Design the fixed lug for the cylinder that opens the front flap of a mulching head. One per head, 150 a year.

Take the cylinder's pin as datum, x forward and z up. The pin is 16 mm. The fork has a 21 mm gap, and its closed end begins 32 mm from the pin. In use the cylinder points forward and 35° to 42° downward. It pushes with up to 8 kN and pulls with up to 4.9 kN.

The lug stands on the middle of the head's 3 mm steel top. That surface is flat at z −109 from a bend at x −37 forward to x 66. Behind the bend it slopes down steeply, 288 down for 81 back. The bend has an outside radius of 11 mm, and x −37 is where the two faces would meet without it. An 8 mm rib stands under it on the same centre plane. Chips, mud and vibration are constant.

The top sheet is thin, so the lug's force must reach the rib below and spread along a long weld. The foot therefore follows the sheet round its bend: 77 mm along the flat and 72 mm down the back slope. The bend is round, so a sharp inner corner in the foot would leave a gap of up to 2.8 mm under the weld there. That corner therefore has a radius of 10 mm, which leaves 0.3 mm.

The lug is laser cut from 20 mm S355, which leaves 1 mm of play in the fork, and its 16 mm hole is drilled in a jig. The body leans back from the cylinder. Its front edge runs square to the cylinder's line, about 26 mm from the pin, so the fork's closed end has 6 mm of room.

The narrowest section is 42 mm below the pin and about 54 mm wide. At 8 kN it carries 0.4 kN m, which with the direct pull gives about 45 MPa. The hollow corner there has a 14 mm radius.

CAD program (FreeCAD, mm):

```python
"""Flap anchor. x and z run from the axis of the head's rotor, not from the pin, which is at (-205, 560)."""

import math
import FreeCAD as App
import Part
from FreeCAD import Vector

LUG_T = 20
CHAMBER_R = 205
CHAMBER_T = 6
BACK_X = -320
TOP_Z = 448
SHELL_T = 3
TOP_SLOPE = [(-140, TOP_Z), (62, 212)]
FLAP_ANCHOR = (-205, 560)


def polar(r, angle, at=(0, 0)):
    return at[0] + r * math.cos(math.radians(angle)), at[1] + r * math.sin(math.radians(angle))


def heading(a, b):
    return math.degrees(math.atan2(b[1] - a[1], b[0] - a[0]))


def wire(corners, y):
    """Closed lines through corners (x, z) or (x, z, radius), at the given y."""
    spots, marks = [Vector(c[0], y, c[1]) for c in corners], []
    for k, (corner, p) in enumerate(zip(corners, spots)):
        if len(corner) < 3:
            marks.append((p, None, p))
            continue
        r = corner[2]
        a, b = (spots[k - 1] - p).normalize(), (spots[(k + 1) % len(spots)] - p).normalize()
        half = math.acos(a.dot(b)) / 2
        back = r / math.tan(half)
        marks.append((p + a * back, p + (a + b).normalize() * (r / math.sin(half) - r), p + b * back))
    edges = []
    for k, (start, crown, end) in enumerate(marks):
        if crown is not None:
            edges.append(Part.Arc(start, crown, end).toShape())
        following = marks[(k + 1) % len(marks)][0]
        if (following - end).Length > 1e-6:
            edges.append(Part.LineSegment(end, following).toShape())
    return Part.Wire(edges)


def shifted(points, gap):
    """The line that runs a gap to the left of the given one."""
    out = []
    for k, p in enumerate(points):
        before = heading(points[k - 1], p) if k else heading(p, points[1])
        after = heading(p, points[k + 1]) if k < len(points) - 1 else before
        turn = (after - before + 180) % 360 - 180
        out.append(polar(gap / math.cos(math.radians(turn / 2)), before + turn / 2 + 90, p))
    return out


SHELL_LINE = [(-CHAMBER_R - CHAMBER_T, -80), (BACK_X - 1, -80), (BACK_X - 1, 160), (-240, TOP_Z), *TOP_SLOPE]

x, z = FLAP_ANCHOR
foot = shifted([polar(70, heading(SHELL_LINE[3], SHELL_LINE[2]), SHELL_LINE[3]), SHELL_LINE[3], (x + 40, TOP_Z)], SHELL_T)
foot[1] = (*foot[1], 10)  # over the sheet's bend, which has an outside radius of 11
rim = wire([*foot, (x + 40, foot[-1][1] + 12), (x - 3, z - 42, 14), (x + 27, z - 8, 14), (x + 8, z + 30, 18), (x - 42, z + 8, 20), (x - 72, TOP_Z, 40)], -LUG_T / 2)
lug = Part.Face(rim).extrude(Vector(0, LUG_T, 0))
lug = lug.cut(Part.makeCylinder(16 / 2, LUG_T, Vector(x, -LUG_T / 2, z), Vector(0, 1, 0)))

result = lug
Part.show(result)
```
